In a servo motor the rear bearing alone fixes the shaft lengthwise. This part holds that bearing in its housing when the shaft is pulled outward with 58 N.

Interfaces, from the bearing's front face and the shaft's axis:

- Bearing: outer ring 19 mm across, with a shield that reaches in to 10.7 mm. The inner ring, 10.2 mm across, turns.
- Housing: its front end lies 0.2 mm behind the bearing's front face, so that the bearing stands proud. It has three clearance holes for M2 x 12 countersunk screws, on a 24.4 mm circle at 30, 150 and 270 degrees. The heads lie behind the housing, flush at 9.7 mm behind the bearing's front face.
- Three live terminals stand 12.4 mm from the axis at 67, 83 and 99 degrees. Their heads are 1.5 mm across and overlap this part's depth. Wires of 0.5 mm² are soldered round their 1 mm posts, between 1.8 and 4 mm in front of the bearing's front face; farther forward the posts are cast in resin. At least 2 mm of air is needed.
- Surrounding bore: 35 mm.

The motor is sealed, and 100,000 are made a year.

The screw heads are behind the housing, so the threads have to be in this part. It is a flat plate of DC01 steel, blanked from strip, then drilled, tapped and zinc plated.

Its thickness follows from the screws. They reach 2.3 mm past the bearing's face, and a 2.28 mm plate uses all of that, more than five turns of M2 thread. The pull is at most 58 / 3 = 19 N a screw.

The 12 mm bore clears the turning inner ring by 0.9 mm all round and still covers most of the outer ring. The outside is 29.6 mm, which leaves 1.6 mm of steel beyond each threaded hole.

A full disc would run into the live terminals. A flat 7.8 mm from the axis leaves about 2.9 mm of air to the nearest head, and its two corners are rounded. It leaves 0.7 mm of steel at the two threaded holes beside it, enough for 19 N a screw.

The soldered wires come closer than the heads, and they set the flat. With a flat at 8.5 mm, a conductor about 0.9 mm thick round the nearest post would leave only 1.5 mm of air if it lay level with the plate, 0.5 mm too little. Right down on the resin, 3.1 to 4 mm in front of the bearing's front face, it would still leave only 1.7 mm. The flat at 7.8 mm leaves 2.2 mm wherever the wire lies on its post.

The part in CadQuery (millimetres):

```python
"""Bearing retainer. z = 0 is its front face; its rear face, at z = RETAINER_T, lies on the bearing's front face."""

from math import cos, radians, sin, sqrt
import cadquery as cq

RETAINER_D = 29.6
RETAINER_BORE = 12
RETAINER_T = 2.28
RETAINER_PCD = 24.4
RETAINER_FLAT_Y = 7.8  # keeps 2 mm of air to the wires soldered round the live terminals


def polar(radius, degrees):
    return radius * cos(radians(degrees)), radius * sin(radians(degrees))


RETAINER_HOLES = [polar(RETAINER_PCD / 2, a) for a in range(30, 360, 120)]


def retainer_outline():
    half_flat = sqrt((RETAINER_D / 2) ** 2 - RETAINER_FLAT_Y**2)
    return (
        cq.Workplane("XY")
        .moveTo(half_flat, RETAINER_FLAT_Y)
        .threePointArc((0, -RETAINER_D / 2), (-half_flat, RETAINER_FLAT_Y))
        .close()
    )


retainer = (
    retainer_outline()
    .extrude(RETAINER_T)
    .edges("|Z")
    .fillet(RETAINER_T)
    .faces(">Z")
    .workplane(origin=(0, 0, 0))
    .hole(RETAINER_BORE)
    .pushPoints(RETAINER_HOLES)
    .hole(2)
)

result = retainer
```
